- Turns one jaw shaft of a sack gripper when an air cylinder pushes.
- Shaft: 25 mm, level, with an 8 × 7 mm key, 4 mm deep in the shaft.
- The key's direction swings from 28° below the horizontal (jaw open) to 80° below it (jaw shut).
- Cylinder: lies level above the shaft, 63 mm stroke, 1,178 N. The whole stroke must make the whole 52° swing.
- Its fork has a 16 mm gap and a 16 mm pin, with 32 mm of depth behind the pin.
- Five strokes each way a minute, two shifts a day, in grain dust.
- The crank must not creep along the shaft.
- 240 a year.

The stroke fixes the radius: 31.5 / sin 26° = 72 mm. I want the lever upright in mid-swing, so that the push loses equally little at both ends. The key then points 54° below the horizontal, so the eye stands 144° from the keyway.

It is laser-cut from 15 mm plate, which leaves 0.5 mm on each side in the fork. At 85 N m the key presses with 6.8 kN on 15 × 3 mm, or 151 MPa, many times an hour. That is too near the yield of mild steel for me, so the plate is C45.

The pin's hole is reamed to 20 mm for a bronze bush with 2 mm of wall, since the joint gets dust and little grease. The hub is 52 mm across, the eye 34 mm, joined by straight tangents. An M8 set screw through the hub stops it from creeping. Keyway broached, surface blackened.

CAD program (build123d, mm):

```python
"""Crank."""

import math
from functools import cache
from build123d import *

DOWN = (Align.CENTER, Align.CENTER, Align.MAX)


def polar(radius, angle):
    return (radius * math.cos(math.radians(angle)), radius * math.sin(math.radians(angle)))


def facing(origin, way, x=None):
    """A place whose z axis points along way."""
    return Location(Plane(origin, x_dir=x, z_dir=way))


KEYS = {25: (8, 7, 4), 40: (12, 8, 5), 35: (10, 8, 5), 22: (6, 6, 3.5), 19: (6, 6, 3.5), 14: (5, 5, 3)}  # DIN 6885: width, height, depth in the shaft
JAW_SHAFT_D = 25
JAW_POSE = -40
JAW_WIDER, JAW_SWING = 12, 40
HUB_R = 26
CRANK_R = 72
CRANK_T = 15
CRANK_EYE = 17
CRANK_TURN = 90 + (JAW_SWING - JAW_WIDER) / 2 - JAW_POSE  # from the keyway to the eye
ROD_PIN = 16
BUSH_WALL = 2


def drilled(d, depth):
    Cylinder(d / 2, depth, align=DOWN, mode=Mode.SUBTRACT)


def keyed_bore(d):
    """The section of a bore with its DIN 6885 keyway, toward +x."""
    w, h, t = KEYS[d]
    with BuildSketch(mode=Mode.PRIVATE) as bore:
        Circle(d / 2)
        Rectangle(keyway_top(d), w, align=(Align.MIN, Align.CENTER))
    return bore.sketch


def keyway_top(d):
    return d / 2 + KEYS[d][1] - KEYS[d][2] + 0.3


@cache
def make_crank():
    lean = math.degrees(math.acos((HUB_R - CRANK_EYE) / CRANK_R))
    eye = Vector(polar(CRANK_R, CRANK_TURN))
    with BuildPart() as crank:
        with BuildSketch():
            Circle(HUB_R)
            with Locations(eye):
                Circle(CRANK_EYE)
            Polygon(polar(HUB_R, CRANK_TURN - lean), eye + Vector(polar(CRANK_EYE, CRANK_TURN - lean)), eye + Vector(polar(CRANK_EYE, CRANK_TURN + lean)), polar(HUB_R, CRANK_TURN + lean), align=None)
            add(keyed_bore(JAW_SHAFT_D), mode=Mode.SUBTRACT)
        extrude(amount=CRANK_T / 2, both=True)
        with Locations(eye):
            Hole(ROD_PIN / 2 + BUSH_WALL)
        with Locations(facing((0, -HUB_R, 0), (0, -1, 0))):
            drilled(8, HUB_R)
    return crank.part


result = make_crank()
```
